The rear of a servo motor needs a closed cover over its encoder, and this cover also carries a swivelling signal module. z runs rearward from the cover's joint face, y up from the shaft axis, x to the side.

- Joint: a flat gasket on a 70.9 mm square face whose corners are relieved to 41.9 mm wide. Four M3 x 12 screws at radius 27, 45°, need about 6 mm in the metal ahead, under a 0.8 mm gasket.
- Inside: the encoder is 37 across and ends at z 25.3; cable loops reach z 49. Near the skin, an M3 earth screw at x 14.5, y 29 stands up to z 3.4 on a 6 mm washer, and the encoder's two clamp screws at x ±24, y 0 reach z 3.8.
- Module foot: 27 mm square, seated at y 37.5, centred at x 11.5, z 37.2. Its spigot is 16.8 across and 8.7 long, with a 17 x 1.5 O-ring. Four M2.5 screws on a 21.4 square reach 4.2 deep.

The swivel's end stop can put 8 Nm on the foot. Nothing may pass z 75. IP64, about 110 °C; 20,000 a year.

The cover is a deep box with one open side, so it is die-cast in A380 and drawn off a single core. The skin is 3 mm at the mouth and thickens inward with the draft. It ends at z 55, which leaves the cable loops room under a 3 mm roof.

The screws stand in the relieved corners. A flute down each corner lets the head and key reach a 5 mm ear, and the holes stay outside the sealed room.

The module's seat lies off centre and overhangs the relieved corner, so a sloping gusset carries it down to the body. It is milled flat at 37.5 mm, with a 17 mm port and a recess 1.15 mm deep for the O-ring. The M2.5 threads are 5.5 mm deep, and a bead under the top wall gives the inner pair enough metal.

CAD program (FreeCAD, mm):

```python
"""Encoder cover. Here z runs rearward from the motor's front flange face, so the joint face lies at z = 128.8."""

import FreeCAD as App
import Part
from FreeCAD import Vector
from math import atan2, cos, radians, sin, tan

FRAME = 72
LENGTH = 184
LOBE, LOBE_R, RELIEF_R = 43, 2.5, 5  # the body's corners are relieved for the flange screws
STOCK = 0.5  # on cast faces that are machined
REAR_DRAFT = 1
COVER_DRAFT = 0.7
COVER_CORE_DRAFT = 1.3
HOUSING_TO = 97
GROOVE_W = 2
GROOVE_DEPTH = 1.15
SHIELD_END = 128
SHIELD_INSET = (SHIELD_END - HOUSING_TO) * tan(radians(REAR_DRAFT))
GASKET_FITTED = 0.8
COVER_AT = SHIELD_END + GASKET_FITTED
COVER_WALL, COVER_EAR_T, COVER_SCREW_R, FLUTE_R = 3, 5, 27, 3.4
COVER_SCREWS = [(COVER_SCREW_R * cos(radians(a)), COVER_SCREW_R * sin(radians(a))) for a in (45, 135, 225, 315)]
PAD_HEIGHT, PORT_D, PORT_DEPTH = 37.5, 17, 9
PAD_THREAD, PAD_DRILL = 5.5, 6.3
MODULE_X = -11.5
MODULE_Y = 166
MODULE_W = 27
FOOT_PITCH = 21.4
TAP_DRILL = {2: 1.6, 2.5: 2.05, 3: 2.5, 4: 3.3, 5: 4.2}


def turned_by(point, angle):
    x, y = point
    return x * cos(radians(angle)) - y * sin(radians(angle)), x * sin(radians(angle)) + y * cos(radians(angle))


def square(pitch, x=0, y=0):
    return [(x + sx * pitch / 2, y + sy * pitch / 2) for sx, sy in ((1, 1), (-1, 1), (-1, -1), (1, -1))]


def rectangle(wide, long, radius=0, x=0, y=0):
    return [(x + sx * wide / 2, y + sy * long / 2, radius) for sx, sy in ((1, -1), (1, 1), (-1, 1), (-1, -1))]


def outline(corners, z=0, inset=0):
    """A wire through anticlockwise corners (x, y), or (x, y, radius) where they are rounded; its sides are moved in by inset."""
    points = [Vector(c[0], c[1], z) for c in corners]
    runs = []
    for k, at in enumerate(points):
        radius = (*corners[k], 0)[2]
        way = (at - points[k - 1]).normalize()
        onward = (points[(k + 1) % len(points)] - at).normalize()
        turn = atan2(way.x * onward.y - way.y * onward.x, way.dot(onward))
        at = at + (Vector(-way.y, way.x, 0) - way * tan(turn / 2)) * inset
        reach = radius * tan(abs(turn) / 2) - inset * tan(turn / 2) if radius else 0
        start, end = at - way * reach, at + onward * reach
        if runs and (start - runs[-1][1]).Length < 1e-5:
            # two bends that meet make one arc
            start, turn = runs[-1][0], runs[-1][2] + turn
            runs.pop()
        runs.append((start, end, turn))
    edges = []
    for k, (start, end, turn) in enumerate(runs):
        if (start - runs[k - 1][1]).Length > 1e-5:
            edges.append(Part.LineSegment(runs[k - 1][1], start).toShape())
        if (end - start).Length > 1e-5:
            chord = end - start
            middle = (start + end) * 0.5 + Vector(chord.y, -chord.x, 0) * (tan(turn / 4) / 2)
            edges.append(Part.Arc(start, middle, end).toShape())
    return Part.Wire(edges)


def drafted(corners, z0, z1, draft):
    """An outline at z0, drawn to z1 with its sides leaning in by the draft."""
    ends = [outline(corners, z0), outline(corners, z1, abs(z1 - z0) * tan(radians(draft)))]
    return Part.makeLoft(ends, True, True).removeSplitter()


def round_top(shape, z, radius):
    return shape.makeFillet(radius, [e for e in shape.Edges if e.CenterOfMass.z > z - 0.01])


def round_body(corners):
    """A round piece from its half section (r, z)."""
    points = [Vector(r, 0, z) for r, z in corners]
    face = Part.Face(Part.makePolygon(points + points[:1]))
    return face.revolve(Vector(0, 0, 0), Vector(0, 0, 1), 360)


def tapped(size, thread, depth):
    """A blind tapped hole down from z = 0."""
    core = TAP_DRILL[size] / 2
    return round_body([(0, 0), (size / 2, 0), (size / 2, -thread), (core, -thread), (core, -depth), (0, -depth - 0.6 * core)])


def body_corners(inset=0, deeper=0, relief=RELIEF_R):
    """The body's section: a square with relieved corners."""
    out, side, edge = FRAME / 2 - inset, LOBE / 2 - inset - deeper, max(LOBE_R - inset, 1.9)
    quarter = [((out, side), edge), ((side, side), relief + inset), ((side, out), edge)]
    return [(*turned_by(at, angle), radius) for angle in (0, 90, 180, 270) for at, radius in quarter]


def connector_seat(pitch, depth):
    """Cable port, O-ring recess and four tapped holes, down from z = 0."""
    port = Part.makeCylinder(PORT_D / 2, depth, Vector(0, 0, -depth))
    recess = Part.makeCylinder(PORT_D / 2 + GROOVE_W, GROOVE_DEPTH, Vector(0, 0, -GROOVE_DEPTH))
    holes = [tapped(2.5, PAD_THREAD, PAD_DRILL).translated(Vector(x, y, 0)) for x, y in square(pitch)]
    return [port.fuse(recess).removeSplitter(), *holes]


def pad_placement(across, behind):
    return App.Placement(Vector(-across, PAD_HEIGHT, behind), App.Rotation(Vector(1, 0, 0), -90))


def bead(x, roof):
    """Corners of a bead under a connector's screws."""
    return [(x + 4, roof, 2.6), (x + 1.5, roof - 2.8, 1), (x - 1.5, roof - 2.8, 1), (x - 4, roof, 2.6)]


def cover_corners(inset, radius):
    """The body's section with a flute for a screw in the bottom of each relief."""
    out, side, flute = FRAME / 2 - SHIELD_INSET - inset, LOBE / 2 - SHIELD_INSET - inset, FLUTE_R + inset
    mouth = side + flute / cos(radians(45))
    bottom = [turned_by((COVER_SCREW_R - flute, way * flute), 45) for way in (-1, 1)]
    quarter = [((out, side), radius), ((mouth, side), radius), *[(at, flute) for at in bottom], ((side, mouth), radius), ((side, out), radius)]
    return [(*turned_by(at, angle), r) for angle in (0, 90, 180, 270) for at, r in quarter]


def encoder_cover_casting():
    face, ear = COVER_AT - STOCK, COVER_AT + COVER_EAR_T
    left, right, top = -MODULE_X + MODULE_W / 2 + 1, -MODULE_X - MODULE_W / 2 - 1, PAD_HEIGHT + 0.9
    casting = round_top(drafted(body_corners(SHIELD_INSET), face, LENGTH, COVER_DRAFT), LENGTH, 1)
    # pad of the sensor module, with a gusset over the relief
    pad = drafted([(right, 31), (19, 22.5), (left, 29.5, 2), (left, top, 0.8), (right, top, 0.8)], face, MODULE_Y + MODULE_W / 2 + 1, COVER_DRAFT)
    casting = casting.fuse(pad).removeSplitter()
    flute = drafted(rectangle(6 + 2 * FLUTE_R, 2 * FLUTE_R, FLUTE_R), ear, LENGTH + 1, -COVER_DRAFT)
    flute = flute.translated(Vector(COVER_SCREW_R + 3, 0, 0))
    for angle in (45, 135, 225, 315):
        casting = casting.cut(flute.rotated(Vector(0, 0, 0), Vector(0, 0, 1), angle))
    return casting.cut(cover_room())


def cover_room():
    face = COVER_AT - STOCK
    corners = cover_corners(COVER_WALL, 2.6)
    corners[6:6] = bead(-MODULE_X - FOOT_PITCH / 2, FRAME / 2 - SHIELD_INSET - COVER_WALL)
    room = drafted(corners, face, LENGTH - COVER_WALL, COVER_CORE_DRAFT)
    return round_top(room, LENGTH - COVER_WALL, 1)


cover = encoder_cover_casting()
cover = cover.cut(Part.makeBox(2 * FRAME, 2 * FRAME, 2 * STOCK, Vector(-FRAME, -FRAME, COVER_AT - 2 * STOCK)))
for x, y in COVER_SCREWS:
    cover = cover.cut(Part.makeCylinder(3.4 / 2, COVER_EAR_T, Vector(x, y, COVER_AT)))
cover = cover.cut(Part.makeBox(FRAME, 2, 2 * FRAME, Vector(-MODULE_X - FRAME / 2, PAD_HEIGHT, MODULE_Y - FRAME)))
for piece in connector_seat(FOOT_PITCH, PORT_DEPTH):
    cover = cover.cut(piece.transformed(pad_placement(MODULE_X, MODULE_Y).toMatrix()))

result = cover.removeSplitter()
Part.show(result)
```
